- Last roll joint of a small robot arm: this part fixes a servo and a bearing in the wrist's barrel.
- Datum: servo's front face z = 0, output axis as centre; mm.
- Servo, 23 x 12: M2 threads at (9.8, ±3.5); its 15 mm horn reaches z = 5.
- Bearing 20 x 27 x 4, directly in front of the horn, z = 5 to 9.
- Barrel: 38 outside, about 34.4 inside. On its +y side a saddle of radius 17 spans 100°.
- Only there can the part be fixed, by M2 screws that come in radially at 60° and 120°, z = 3.5.
- No lead passes this joint.
- Stall torque 0.45 N m; payload 200 g.
- 300 pieces a year.

The bearing's thin ring needs a true seat on the servo's axis, which a turned aluminium cup gives. It is 34 mm outside, to match the saddle, and 9 mm high, just enough for floor, horn and bearing.

The 27.03 mm seat takes the ring bonded. Below it the bore is 25.4 mm, and the horn turns in a 16 mm hole in the 2 mm floor.

Two countersunk screws hold the servo. They sit so far out that the 6 mm countersink cutter has to notch the wall; the 4.3 mm wall allows it.

The same wall gives the radial M2 threads their length. The two screws draw the carrier into the saddle, so its round face sets the axis. The saddle has no shoulder or key, so the screws set the height and the angle, and hold the carrier there. At stall the pull at the rim is 0.45 / 0.017 = 26 N for both.

CAD program (CadQuery, mm):

```python
"""Tool carrier."""

import cadquery as cq

CLEAR = {2: 2.4, 2.5: 2.9, 3: 3.4, 4: 4.5, 5: 5.5}
SUNK_HEAD = {2: 4.48, 2.5: 5.6}  # countersunk screws centre what they hold, and leave it no play
CHAMFER = 0.3
COUNTERSINK_D = 6
SLIP = 0.03  # thin bearing rings bear no press fit: they slip on, and in aluminium are bonded with a releasable retaining compound
HORN_FACE = 5
TOOL_SERVO = dict(holes=[(9.8, -3.5), (9.8, 3.5)])
TOOL_BEARING = dict(outside=27, width=4)
TOOL_CARRIER = dict(servo=TOOL_SERVO, bearing=TOOL_BEARING, rise=HORN_FACE, outside=34, floor=2, centre=16, lip=25.4)
BARREL_ANGLES = (60, 120)
BARREL_SCREW_Z = 3.5


def carrier_height(carrier):
    return carrier["rise"] + carrier["bearing"]["width"]


def carrier_bore(carrier):
    """Corners (diameter, z) from the bearing's end to the servo's."""
    ring, top = carrier["bearing"]["outside"], carrier_height(carrier)
    rise, lip, floor, centre = carrier["rise"], carrier["lip"], carrier["floor"], carrier["centre"]
    return [(ring + 2 * CHAMFER, top), (ring + SLIP, top - CHAMFER), (ring + SLIP, rise), (lip, rise), (lip, floor),
            (centre, floor), (centre, 0)]


def roll_carrier(carrier):
    """A cup with the servo screwed under its floor and the bearing in its mouth"""
    top, outside = carrier_height(carrier), carrier["outside"]
    profile = [*carrier_bore(carrier), (outside, 0), (outside, top - CHAMFER), (outside - 2 * CHAMFER, top)]
    seat_z = carrier["floor"] + (COUNTERSINK_D - SUNK_HEAD[2]) / 2
    return (
        cq.Workplane("XZ")
        .polyline([(d / 2, z) for d, z in profile])
        .close()
        .revolve(360, (0, 0, 0), (0, 1, 0))
        .copyWorkplane(cq.Workplane("XY", origin=(0, 0, seat_z)))
        .pushPoints(carrier["servo"]["holes"])
        .cskHole(CLEAR[2], COUNTERSINK_D, 90)
        .copyWorkplane(cq.Workplane("XY", origin=(0, 0, seat_z)))
        .pushPoints(carrier["servo"]["holes"])
        .circle(COUNTERSINK_D / 2)
        .cutBlind(carrier["rise"] - seat_z)  # the cutter notches the wall
    )


carrier = roll_carrier(TOOL_CARRIER)
for angle in BARREL_ANGLES:
    barrel_hole = (
        cq.Workplane("YZ", origin=(0, 0, BARREL_SCREW_Z))
        .circle(1)  # M2
        .extrude(TOOL_CARRIER["outside"])
        .rotate((0, 0, 0), (0, 0, 1), angle)
    )
    carrier = carrier.cut(barrel_hole)

result = carrier
```
